A laser marker's lifting head needs a floor that carries source, scanner and lens, about 45 N with 2.7 N·m of forward overhang, on four 8 mm rods tapped M4. Measured from the middle of its front end (x right, y back), the rods stand at x ±27, y 260.5 and 275.5; a 57.94 mm lens ring, locating the scanner, sits at (10, 89); the scanner's M4 threads are at (−28, 60), (28.5, 59) and (−26, 98), and the source's at x ±22, y 220 and 346, shifting 0.5 mm to centre the beam. An 8 mm cable tube comes up through the floor at (18.5, 268), and an earth lug needs an M3 thread on top at (−48, 330). End plates 366 mm apart, each held to the floor by two M3 screws at x ±50, 4.5 mm above its underside, and a 1.5 mm sheet cover, 109 mm wide inside, close the head; at its lowest the floor's underside is 21.5 mm above a 76 × 34 mm column centred on the rods, where fingers need 25 mm, and the shop, making 1,000 a year, tumbles nothing over 300 mm.

One flat piece has to hold lens, scanner and source in line, so I mill it from 8 mm 6061-T6 and anodise it. Anodising insulates, so the earth lug needs a serrated washer under it that bites through to the metal.

A recess 3.5 mm deep brings the gap over the column to 25 mm. It measures 102 × 60 mm, 13 mm beyond the column all round, so the slanting distance to its rim is √(13² + 21.5²) = 25.1 mm.

The recess leaves 4.5 mm. Less two 9 mm countersinks, 84 mm of width carries the overhang: 2,700 / (84 × 4.5² / 6) = 9.5 MPa. Each rod end sits in a 1.5 mm deep bore, held by a countersunk M4 screw.

The lens ring has a 58 H7 bore. The source's M4 screws have 5 mm holes, for the shift.

The body is 108.8 mm wide, to enter the cover, which stands on a 1.1 mm ledge each side. Too long to tumble, it gets a milled 0.4 mm chamfer along its long top and bottom edges.

The model, in build123d:

```python
"""Optical bed. The origin lies on its underside, 18 mm behind the middle of its front end."""

from build123d import *

UP = (0, 0, 1)
DOWN = (0, 0, -1)
FRONT = (0, -1, 0)
REAR = (0, 1, 0)
RIGHT = (1, 0, 0)
HIGH = (Align.CENTER, Align.CENTER, Align.MAX)
SIDES = (1, -1)
PITCH = {1.6: 0.35, 2: 0.4, 2.5: 0.45, 3: 0.5, 4: 0.7, 5: 0.8}  # ISO 261 coarse
CLEAR = {1.6: 1.8, 2: 2.4, 2.5: 2.9, 3: 3.4, 4: 4.5, 5: 5.5}  # ISO 273 medium
LEAD_IN, EDGE_BREAK = 0.3, 0.4
HEAD_EARTH = (-48, 312)
COL_Y = 250
COL_W = 76
COL_D = 34
COL_TOP = 338
ROD_D = 8
ROD_X = 27
ROD_Y = 7.5
ROD_SEAT = 1.5
RODS = [(a * ROD_X, b * ROD_Y) for a in SIDES for b in SIDES]
CABLE_X = 18.5
LIFT = (0, 90)  # the head's travel, from its lowest place upward
TUBE_WAYS = {"carriage": 8.1, "guide": 8.5, "free": 9}  # holes for the cable tube
HEAD_W = 112
HEAD_Z = 359.5
HEAD_FRONT = -20
HEAD_REAR = 350
COVER_T = 1.5
COVER_LIP = 1.5
END_T = 2
BED_T, BED_W, LEDGE_W = 8, HEAD_W - 2 * COVER_T - 0.2, HEAD_W - 1  # the cover stands on the ledge
FINGER_GAP, BED_RECESS = 25, (COL_W + 26, COL_D + 26, 10)  # ISO 13854: the recess keeps this gap over the column at the lowest lift
RECESS_H = COL_TOP + FINGER_GAP - HEAD_Z - LIFT[0]
END_SCREW_X = 50
END_SCREW_Z = 4.5
LENS_X = 10
LENS_Y = 71
SOURCE_Y = 190
SOURCE_L = 150
SOURCE_FEET = [(s * 22, y) for s in SIDES for y in (12, SOURCE_L - 12)]
SOURCE_HOLE, SOURCE_SINK = 5, (9, 2.5)  # in the bed; they let the source shift to centre the beam
RING_D = 58
MOUNT_FEET = [(-28, 42), (28.5, 41), (-26, 80)]


def place(point, way=UP, across=None):
    """A place whose z points along way."""
    return Plane(origin=point, x_dir=across or (REAR if abs(way[0]) == 1 else RIGHT), z_dir=way).location


def level(points, z, about=(0, 0)):
    return [(about[0] + x, about[1] + y, z) for x, y in points]


def block(x0, x1, y0, y1, z0, z1, mode=Mode.ADD):
    with Locations(((x0 + x1) / 2, (y0 + y1) / 2, (z0 + z1) / 2)):
        Box(abs(x1 - x0), abs(y1 - y0), abs(z1 - z0), mode=mode)


def drill(points, face, d, depth):
    """Holes at points on a face that looks along face."""
    with Locations(*[place(p, face) for p in points]):
        Cylinder(d / 2, depth, align=HIGH, mode=Mode.SUBTRACT)


def bore(points, face, d, depth):
    """H7 seats with a lead-in."""
    drill(points, face, d, depth)
    with Locations(*[place(p, face) for p in points]):
        Cone(d / 2, d / 2 + LEAD_IN, LEAD_IN, align=HIGH, mode=Mode.SUBTRACT)


def tap(points, face, d, depth):
    """Blind threads; the tap drill goes two pitches further."""
    drill(points, face, d, depth)
    drill(points, face, d - PITCH[d], depth + 2 * PITCH[d])


def countersink(points, face, d, depth):
    """For ISO 10642 heads."""
    drill(points, face, CLEAR[d], depth)
    with Locations(*[place(p, face) for p in points]):
        Cone(d / 2, 1.12 * d, 0.62 * d, align=HIGH, mode=Mode.SUBTRACT)


y0, y1 = HEAD_FRONT + END_T, HEAD_REAR - END_T
with BuildPart() as bed:
    block(-BED_W / 2, BED_W / 2, y0, y1, 0, BED_T)
    block(-LEDGE_W / 2, LEDGE_W / 2, y0, y1, 0, COVER_LIP)
    long_edges = bed.edges().filter_by(Axis.Y).group_by(Axis.Z)
    chamfer(long_edges[0] + long_edges[-1], EDGE_BREAK)
    bore([(LENS_X, LENS_Y, BED_T)], UP, RING_D, BED_T)  # locates the scanner by its lens ring
    with BuildSketch():
        with Locations((0, COL_Y)):
            RectangleRounded(*BED_RECESS)
    extrude(amount=RECESS_H, mode=Mode.SUBTRACT)
    bore(level(RODS, RECESS_H, (0, COL_Y)), DOWN, ROD_D, ROD_SEAT)
    countersink(level(RODS, BED_T, (0, COL_Y)), UP, 4, BED_T)
    drill([(CABLE_X, COL_Y, BED_T)], UP, TUBE_WAYS["guide"], BED_T)
    countersink(level(MOUNT_FEET, 0), DOWN, 4, BED_T)
    for hole in ((SOURCE_HOLE, BED_T), SOURCE_SINK):
        drill(level(SOURCE_FEET, 0, (0, SOURCE_Y)), DOWN, *hole)
    tap([(*HEAD_EARTH, BED_T)], UP, 3, 5.5)
    for y, face in ((y0, FRONT), (y1, REAR)):
        tap([(s * END_SCREW_X, y, END_SCREW_Z) for s in SIDES], face, 3, 8)

result = bed.part
```
